- Behind a robot's sliding bumper, this part backs up a return spring and holds the switch that feels a knock.
- Datum: floor surface for heights; rear face of the bumper's post, at rest, for distances rearward. The post moves 4 mm toward the part.
- Spring: 8 mm outside, 20 long when fitted, axis 6 high. Its front 4 mm sit in the post. Force 5 to 8 N.
- Switch: M8 threaded body 19 long, axis 18 high, with a 1 mm front flange and a rear nut 2 thick. Its plunger stands out 7 from the flange's rear face and must just touch the post.
- Floor: 3 mm thick, with two 3.3 mm holes 21 apart, 14.5 back, for 2.9 x 9.5 thread-forming screws.
- A dust cover slides over the front: inside 13.2 wide and 25 high, reaching 10 back.
- Two per robot, 600 a year.

The switch settles the position. Its plunger stands out 7 mm, so the front face is 7 mm behind the post. That leaves 2 mm between post and switch flange at full travel.

The spring needs 20 mm, of which 4 are in the post and 7 in the gap. A blind hole 9 mm deep and 8.6 mm wide takes the rest. Above it an 8.3 mm hole runs right through the 15 mm block for the switch, whose thread still reaches the nut behind. The web between the holes is 3.5 mm.

The block is 13 mm wide and 25 mm high, so its front plugs the dust cover. Two low ears start 11 mm back, just clear of the cover, and take thread-forming screws from under the floor.

Holes along two directions would need slides in a mould. Sintered PA12 needs no tool and is strong enough for a few newtons.

The part in OpenSCAD (millimetres):

```openscad
// Switch block. Seats a bumper spring and holds a bumper switch.
//
// Rearward is +y. The floor's surface is at z = 47, and the post's rear face at y = -129.

$fn = 96;
eps = 0.01;

PILOT_D = 2.3;
SIDES = [1, -1];
FLOOR_TOP = 47;
POST_Y = [-139, -129];
POST_TOP = 70;
BLOCK_Y = [-122, -107];
BLOCK_SCREW_DX = 10.5;
BUMPER_SPRING_Z = 53;
BUMPER_SWITCH_Z = 65;
BUMPER_SPRING_OUTER = 8;
BUMPER_SPRING_FITTED_LENGTH = 20;
SWITCH_D = 8;

REARWARD = [-90, 0, 0];

seat = POST_Y[1] - 4 + BUMPER_SPRING_FITTED_LENGTH;
block_mid_y = (BLOCK_Y[0] + BLOCK_Y[1]) / 2;

module rod(d, z0, z1) {
    translate([0, 0, z0])
        cylinder(d = d, h = z1 - z0);
}

module lead_in(d, mouth, size = 0.5) {
    translate([0, 0, mouth - eps])
        cylinder(r1 = d / 2 + size + eps, r2 = d / 2, h = size + eps);
}

// The hole for a thread-forming screw, with its lead-in.
module pilot(mouth, end, d = PILOT_D) {
    rod(d, mouth - eps, end + eps);
    lead_in(d, mouth, 0.4);
}

difference() {
    union() {
        translate([-6.5, BLOCK_Y[0], FLOOR_TOP])
            cube([13, BLOCK_Y[1] - BLOCK_Y[0], POST_TOP + 2 - FLOOR_TOP]);
        translate([0, block_mid_y, FLOOR_TOP])
            linear_extrude(9)
                hull()
                    for (s = SIDES)
                        translate([s * BLOCK_SCREW_DX, 0])
                            circle(3.5);
    }

    translate([0, 0, BUMPER_SPRING_Z])
        rotate(REARWARD) {
            rod(BUMPER_SPRING_OUTER + 0.6, BLOCK_Y[0] - eps, seat);
            lead_in(BUMPER_SPRING_OUTER + 0.6, BLOCK_Y[0]);
        }

    translate([0, 0, BUMPER_SWITCH_Z])
        rotate(REARWARD) {
            rod(SWITCH_D + 0.3, BLOCK_Y[0] - eps, BLOCK_Y[1] + eps);
            lead_in(SWITCH_D + 0.3, BLOCK_Y[0]);
        }

    for (s = SIDES)
        translate([s * BLOCK_SCREW_DX, block_mid_y, 0])
            pilot(FLOOR_TOP, FLOOR_TOP + 9);
}
```
